A prosthesis has a battery that the wearer slides out of the shin. Its front is a panel; this tray closes the back.

Datum: the panel's rear face, mid-width, level with the cells' lower ends; x to the heel, in mm.
- Cells: six, 18.9 across and 69 high, centred at x 0 and 18.4 (y ±16), and x -9.2 and 9.2 (y 0).
- Panel: screw holes for 2.2 tapping screws at y ±18, z 73.2 and y ±19.5, z -13. A latch slides in a channel open to the rear, z -10.65 to -1.75, y ±24.2; close it.
- Leads: up to 2.4 thick, they rise at x -13.1 through a slot in the panel's roof (z 69.25 to 70.45), which is open to the rear: x -14.6 to 0, y ±5.2. Close it behind them.
- Guides in the shank: 54.2 apart, shelves at z -1.65 (from x 3.4 back, and from y ±20 outward) and 70.65 (from x -2.6 back, and from y ±22 outward), and a sill at z -16.5, which ends at x -6.6.
- Frame: two cheeks with front edges at x 27.6, y 22.5 to 28. The battery must stop there.
- A moving drive: keep 24 away from the upright line at x 50.4.
- Used daily, sometimes dropped. 150 a year.

The room is tight on every side, so the tray follows the cells: 0.25 mm of play round them and a wall of 1.2 mm. Between the two rear cells the back is hollowed on a radius of 24.9 mm, which keeps it clear of the drive. Such a shape prints readily in nylon powder, and PA12 is tough enough for a thin wall that may be dropped.

Outside, its box is 53.8 mm wide and 71.9 mm high, 0.2 mm clear of each guide. Its top and bottom edges are chamfered by 1.1 mm to find the shelves.

Four ribs, two a side at two heights, reach back to x 27.6 and butt on the frame's cheeks, so the push of the hand ends on metal.

A 2 mm flange meets the panel. It carries the four screw lugs and forms the rear wall of the latch's channel. From the tray's roof a tongue 9.9 mm wide runs 10.6 mm forward and shuts the slot behind the leads.

The part in build123d (millimetres):

```python
"""Battery tray. The origin lies 24.4 mm behind the brief's datum, toward the heel, and 43 mm below it; the axes run the same way."""

from functools import cache
from build123d import *

LOWER_PIN = (26, -18)  # the drive's lower hinge (x, z)
TRUNNION_Z = 103  # the drive's upper hinge, above the lower one
TRUNNION = (LOWER_PIN[0], LOWER_PIN[1] + TRUNNION_Z)
FRAME_FRONT = 3.2
SEAM = 0.25
SILL = (-31, 26.5)
CELL_R, CELL_PITCH, CELL_X, PACK_Z = 9.45, 18.4, -24.4, (43, 112)
CELLS = [(CELL_X + CELL_PITCH * k, y) for k in (0, 1) for y in (-16, 16)] + [(CELL_X + CELL_PITCH * k, 0) for k in (-0.5, 0.5)]
PACK_PLAY, BOX_WALL = 0.25, 1.2
BOX_Z = (PACK_Z[0] - PACK_PLAY - BOX_WALL, PACK_Z[1] + PACK_PLAY + BOX_WALL)
BOX_Y = CELLS[1][1] + CELL_R + PACK_PLAY + BOX_WALL
RAIL_PLAY = 0.2
TRAY_EDGE = 1.1
BATTERY_STOPS, STOP_RIB = (52, 92), (23.2, 8)  # ribs on the tray that butt on the frame's cheeks: their heights; inner edge, length
TRAY_LUG = (3.3, 2)
FOOT_Z = SILL[1] + RAIL_PLAY  # the lower lugs are feet that pass over the sill as the battery slides in
TRAY_SCREWS = [(y * side, z) for y, z in ((18, 116.2), (19.5, FOOT_Z + TRAY_LUG[0])) for side in (-1, 1)]
LATCH_Y = 24.2
LATCH_FLOOR = 31
CONTACT_X = (-41, -34, -28)
LEAD_SLOT = (-39, 5.2)


def rounded(corners):
    """A face from corners (x, y, radius)."""
    face = Face(Wire.make_polygon([c[:2] for c in corners]))
    for x, y, radius in corners:
        if radius:
            face = face.fillet_2d(radius, [face.vertices().sort_by_distance((x, y, 0))[0]])
    return face if face.normal_at().Z > 0 else -face


def brick(x, y, z):
    """A box between the least and the greatest value on each axis."""
    return Solid.make_box(*(max(v) - min(v) for v in (x, y, z)), Plane((min(x), min(y), min(z))))


@cache
def pack_outline(grow):
    """The room round the six cells, seen from above; between the rear two it is hollowed for the drive."""
    radius, middle = CELL_R + grow, Vector(TRUNNION[0], 0)
    front, corner, rear = (Vector(*CELLS[k]) for k in (4, 1, 3))
    slant, side, hollow = (corner - front).normalized().rotate(Axis.Z, 90) * radius, Vector(0, radius), (middle - rear).length - radius
    crest = rear + (middle - rear).normalized() * radius
    with BuildSketch() as outline:
        with BuildLine():
            RadiusArc(front - Vector(radius, 0), front + slant, radius)
            Line(front + slant, corner + slant)
            RadiusArc(corner + slant, corner + side, radius)
            Line(corner + side, rear + side)
            RadiusArc(rear + side, crest, radius)
            RadiusArc(crest, middle - Vector(hollow, 0), -hollow)
            mirror(about=Plane.XZ)
        make_face()
    return outline.face()


@cache
def battery_box():
    """The case round the pack, before it is parted between panel and tray."""
    with BuildPart() as box:
        with BuildSketch(Plane.XY.offset(BOX_Z[0])):
            add(pack_outline(PACK_PLAY + BOX_WALL))
        extrude(amount=BOX_Z[1] - BOX_Z[0])
    return box.part


def pack_room():
    return Solid.extrude(Pos(0, 0, PACK_Z[0] - PACK_PLAY) * pack_outline(PACK_PLAY), (0, 0, PACK_Z[1] - PACK_Z[0] + 2 * PACK_PLAY))


def tray_face():
    """The flange where tray and panel meet, seen from behind: the latch's wall, two lugs and two feet."""
    with BuildSketch() as face:
        add(rounded([(-LATCH_Y, LATCH_FLOOR, 0), (LATCH_Y, LATCH_FLOOR, 0), (LATCH_Y, PACK_Z[0] - 0.5, 0), (-LATCH_Y, PACK_Z[0] - 0.5, 0)]))
        with Locations(*TRAY_SCREWS[:2]):
            Circle(TRAY_LUG[0])
            Rectangle(2 * TRAY_LUG[0], 3.6, align=(Align.CENTER, Align.MAX))
        with Locations(*TRAY_SCREWS[2:]):
            RectangleRounded(2 * TRAY_LUG[0], 2 * TRAY_LUG[0], 1)
    return face.sketch


with BuildPart() as tray:
    add(battery_box())
    chamfer([edge for face in tray.faces().filter_by(Axis.Z) for edge in face.edges()], TRAY_EDGE)
    add(battery_box() & brick((CELL_X, CELL_X + TRAY_LUG[1]), (-40, 40), BOX_Z))
    add(brick((CELL_X, 20), (-40, 40), (0, 140)), mode=Mode.INTERSECT)
    with BuildSketch(Plane.YZ.offset(CELL_X)):
        add(tray_face())
    extrude(amount=TRAY_LUG[1])
    chamfer(tray.edges().filter_by(Axis.Y).group_by(Axis.Z)[0].group_by(Axis.X)[-1], 0.9)  # the feet ride up the sill
    add([brick((CELLS[2][0], FRAME_FRONT), (side * STOP_RIB[0], side * (BOX_Y - 0.5)), (z, z + STOP_RIB[1])) for side in (-1, 1) for z in BATTERY_STOPS])
    add(brick((CONTACT_X[1] - 1, CELL_X), (SEAM - LEAD_SLOT[1], LEAD_SLOT[1] - SEAM), (BOX_Z[1] - BOX_WALL, BOX_Z[1])))  # a tongue shuts the leads' slot
    add(pack_room(), mode=Mode.SUBTRACT)
    with Locations(*(Pos(CELL_X, y, z) * Rot(0, 90, 0) for y, z in TRAY_SCREWS)):
        Hole(1.25, TRAY_LUG[1] + 0.1)

result = tray.part
```
